Two fast gear shafts in a palm-sized servo each need a plain bearing at both ends, so at four per servo we use 8,000 a year. Each bearing goes into a reamed 3.2 mm seat, 2.1 mm deep, in an aluminium housing. The shaft's hardened pin is 1.98 mm thick and reaches 1.9 mm below the housing face. Its shoulder, at least 3.2 mm across with a 0.2 mm root fillet, stands 0.4 mm above that face and should have 0.1 mm of end play. The worst load is about 105 N at stall; the faster shaft runs lightly loaded at 5,700 rpm. Everything is greased.

The bearing must carry both radial load and the shoulder's thrust, so it is a flanged bush in phosphor bronze, turned from bar. Seat and bore are cut in one chucking and are therefore concentric.

The bore is 2.0, for 0.02 of play. The body is 3.22 across, nominally 0.02 tight in the seat, and 1.6 deep, which leaves 0.5 below it. Pressing alone would close the bore by about 0.01 and so halve the play; a 2.0 sizing pin in the pressing tool keeps the bore at its size. The 0.3 flange fills the 0.4 under the shoulder down to the 0.1 of end play. At 4.2 across, it is wider than the shoulder.

A 0.2 chamfer at the bore's mouth clears the pin's fillet, so the shoulder bears on the flange and not on the radius. That leaves 1.7 of bearing length: 105 / (2 x 1.7) = 31 MPa, seen only at stall. The pin runs right through the bush, so no ridge wears at its end.

The model, in build123d:

```python
"""Pin bush."""

from build123d import *

LEAD_IN = 0.3
PIN_D = 2
PIN_FILLET = 0.2
BUSH_WALL, BUSH_PRESS, FLANGE_LEDGE, FLANGE_THICKNESS = 0.6, 0.02, 0.5, 0.3
BUSH_DEPTH = 1.6
STANDING = (Align.CENTER, Align.CENTER, Align.MIN)
HANGING = (Align.CENTER, Align.CENTER, Align.MAX)


def rims(part, height, d):
    """The circular edges of that diameter at that height."""
    return part.edges().filter_by(GeomType.CIRCLE).filter_by(lambda e: abs(e.radius - d / 2) < 1e-4 and abs(e.center().Z - height) < 1e-4)


def bush(bore, outside, depth, flange_d, flange, lead):
    """A flanged bush; its flange stands on z = 0, and its body goes down into the seat."""
    with BuildPart() as sleeve:
        Cylinder(flange_d / 2, flange, align=STANDING)
        Cylinder(outside / 2, depth, align=HANGING)
        Hole(bore / 2)
        chamfer(rims(sleeve, -depth, outside), LEAD_IN)
        chamfer(rims(sleeve, flange, bore), lead)
    return sleeve.part


def pin_bush_sizes(pin, depth):
    return pin, pin + 2 * BUSH_WALL + BUSH_PRESS, depth, pin + 2 * (BUSH_WALL + FLANGE_LEDGE), FLANGE_THICKNESS, PIN_FILLET


PIN_BUSH = pin_bush_sizes(PIN_D, BUSH_DEPTH)

result = bush(*PIN_BUSH)
```
